- Drives a slit collet into a grinder's spindle, so that it grips a 6 mm shank.
- Datum: the spindle's end face; towards the burr is positive.
- The spindle has an M12 × 1 right-hand thread from 0 back to −15.5. Its spanner flats begin at −17.5 and must stay free.
- The collet's head is 10.2 mm across. From 6.5 to 8.5 it narrows to 7.8 mm, at 31° a side, and the nut pushes on that cone.
- The shank comes out through the nut and is often fitted blind.
- This is the lowest part of the tool and goes into narrow places, so nothing may lie beyond 15.
- Takes 60 N sideways, at 20,000 rpm.
- Tightened by spanner; 5,000 a year.

Frequent spanner use and the cone's pressure call for a hard nut, so it is turned from 42CrMo4, tapped, milled and hardened.

It is 17 mm across and 25 mm long, from 11 back to −14. That gives 14 mm of thread on the spindle and leaves its flats 3.5 mm clear. The inner cone has the collet's own 31°, so the two bear over a surface and not on an edge.

The mouth is 7 mm, with a chamfer out to 8 mm that leads in a shank fitted by feel. Outside, the nose tapers from 17 to 12 mm for access near the work.

Two flats, 15 mm apart and 7 mm long, take the spanner. Where they lie over the thread, 1.5 mm of wall remains.

The model, in FreeCAD:

```python
"""Collet nut. z = 0 is its nose, 11 mm in front of the spindle's end face; z runs back, away from the burr."""

import FreeCAD as App
import Part
from FreeCAD import Vector

FINE = 1  # pitch of the spindle's M12 thread
SHANK_D = 6  # for 6 mm burrs and mounted points
COLLET_NUT_D, COLLET_NUT_L = 17, 25
COLLET_NUT_FLATS, COLLET_NUT_FLATS_Z = 15, (5.5, 12.5)
NOSE_THREAD = 12
COLLET_MOUTH_D = 7.8
COLLET_Z = 2.5
SHANK_LEAD = 0.5  # chamfers in nut and collet that lead the shank in

# Points (d, z) of the turned outlines
COLLET_NUT = [
    (COLLET_NUT_D - 5, 0),
    (COLLET_NUT_D, 2.5),
    (COLLET_NUT_D, COLLET_NUT_L - 0.6),
    (COLLET_NUT_D - 2 * 0.6, COLLET_NUT_L),
]
COLLET_NUT_BORE = [
    (SHANK_D + 4 * SHANK_LEAD, 0),
    (SHANK_D + 2 * SHANK_LEAD, SHANK_LEAD),
    (SHANK_D + 2 * SHANK_LEAD, COLLET_Z - SHANK_LEAD),
    (COLLET_MOUTH_D, COLLET_Z - SHANK_LEAD),
    (COLLET_MOUTH_D, COLLET_Z),
    (NOSE_THREAD - FINE, COLLET_Z + 2.667),
    (NOSE_THREAD - FINE, 7),
    (NOSE_THREAD, 7),
    (NOSE_THREAD, COLLET_NUT_L),
]

points = [Vector(d / 2, 0, z) for d, z in COLLET_NUT + COLLET_NUT_BORE[::-1]]
profile = Part.Face(Part.makePolygon(points + points[:1]))
nut = profile.revolve(Vector(0, 0, 0), Vector(0, 0, 1), 360)

# The cuts that leave two spanner flats
z0, z1 = COLLET_NUT_FLATS_Z
flats = [
    Part.makeBox(4, COLLET_NUT_FLATS, z1 - z0, Vector(x, -COLLET_NUT_FLATS / 2, z0))
    for x in (COLLET_NUT_FLATS / 2, -COLLET_NUT_FLATS / 2 - 4)
]

result = nut.cut(flats)
Part.show(result)
```
